- Landing pad for a toy quadcopter of 18 g, which stands on four of them at the corners of a 45 mm square.
- Each sits under a flat, round polycarbonate face, 5.6 mm across, and must not show beyond it.
- The lowest point of the body between the pads is 1.1 mm above those faces. At rest, faces and body must stay off a hard floor.
- Duty: many soft landings a day indoors, on wood, tile and table tops, without scratching them or sliding. Hard falls are taken by the structure above.
- It is fitted by hand in one movement.
- 800,000 a year.

Each pad carries only 18/4 = 4.5 g at rest, so softness and grip matter more than strength. Self-adhesive foam gives both, and it goes on in one movement with no glue to dispense.

A plain disc can be cut from sheet on a steel-rule die, many at a stroke, which suits 800,000 a year. It also has no direction to get wrong.

The disc is 5.0 mm across. That leaves 0.3 mm of the 5.6 mm face showing all round, so a pad placed slightly off centre still doesn't overhang and peel.

It is 1.5 mm thick, which holds the faces 1.5 mm off the floor and the body's lowest point 2.6 mm. At rest the pressure is 0.044 N on 19.6 mm², or about 2 kPa, so the foam hardly sinks and keeps those gaps. A hard landing can squash it for a moment.

The model, in CadQuery:

```python
"""Foot."""

import cadquery as cq

FOOT_D, FOOT_T = 5.0, 1.5

result = cq.Workplane("XY").circle(FOOT_D / 2).extrude(FOOT_T)
```
